One crank serves three sockets on a pasta machine. Each socket is 8.2 mm in diameter and 21 mm deep, with a cross slot 3 mm wide and 6 mm deep at its mouth, which is the datum. The crank must plug in by hand, stop at a definite depth and pass 3.5 N m with at most 45 N at the hand.

Its outer end carries a free-turning grip, 75 mm long, with an 8.3 mm bore. The grip's inner end has a recess 13 mm wide and 2.8 mm deep for a stop, and its bearing ends 32 mm along. Beyond that come a 1.6 mm washer and a push-on cap that bites an 8 mm rod. A table clamp stands within the crank's sweep, up to 22 mm out from the mouth. 100,000 are made a year, for kitchen use.

Socket and cap both call for an 8 mm rod, so the whole crank is one bent rod of 23MnB4, drilled and then chromed.

A radius of 95 mm gives 3500 / 95 = 37 N at the hand. The rod enters 20 mm and runs straight to a knee 35 mm out, which clears the clamp. The arm then slants out to 62 mm. Both bends have a 12 mm mean radius, 1.5 times the rod, which ductile steel takes.

Two 2.5 mm cross holes take 12 mm spring pins, driven in after plating. One, 4.75 mm inside the mouth, drives and bottoms in the slot. The other, at 78.25 mm, stops the grip. The rod ends at 114.9 mm, enough for washer and cap.

The weakest place is the driving pin's hole: 37 N x 119 mm over 47.7 mm³ is about 92 MPa in bending, before the hole's own stress raising.

The model, in CadQuery:

```python
"""Crank."""

import math

import cadquery as cq

SLOT_DEPTH = 6
CRANK_D = 8
CRANK_R = 95
CRANK_BEND = 12
CRANK_TIP = 20
CRANK_KNEES = (35, 62)
CROSS_PIN_D = 2.5
CROSS_PIN_L = 12
GRIP_AT = 77
GRIP_PLAY = 0.3
SLEEVE_L = 32
CROSS_PINS = [(0, 0, CROSS_PIN_D / 2 - SLOT_DEPTH), (CRANK_R, 0, GRIP_AT + CROSS_PIN_D / 2)]  # one drives, one stops the grip
GRIP_WASHER = (16, 8.4, 1.6)
PUSH_ON_AT = GRIP_AT + SLEEVE_L + GRIP_WASHER[2] + GRIP_PLAY
CRANK_END = PUSH_ON_AT + 4

# each bend starts and ends this far from its knee
turn = math.atan2(CRANK_R, CRANK_KNEES[1] - CRANK_KNEES[0])
setback = CRANK_BEND * math.tan(turn / 2)
dx, dz = setback * math.sin(turn), setback * math.cos(turn)

path = (
    cq.Workplane("XZ")
    .moveTo(0, -CRANK_TIP)
    .lineTo(0, CRANK_KNEES[0] - setback)
    .tangentArcPoint((dx, CRANK_KNEES[0] + dz), relative=False)
    .lineTo(CRANK_R - dx, CRANK_KNEES[1] - dz)
    .tangentArcPoint((CRANK_R, CRANK_KNEES[1] + setback), relative=False)
    .lineTo(CRANK_R, CRANK_END)
)

crank = (
    cq.Workplane("XY", origin=(0, 0, -CRANK_TIP))
    .circle(CRANK_D / 2)
    .sweep(path)
    .faces("<Z or >Z")
    .edges()
    .chamfer(0.5)
)

for pin in CROSS_PINS:
    crank = crank.cut(
        cq.Workplane("YZ", origin=pin).circle(CROSS_PIN_D / 2).extrude(CROSS_PIN_L / 2, both=True)
    )

result = crank
```
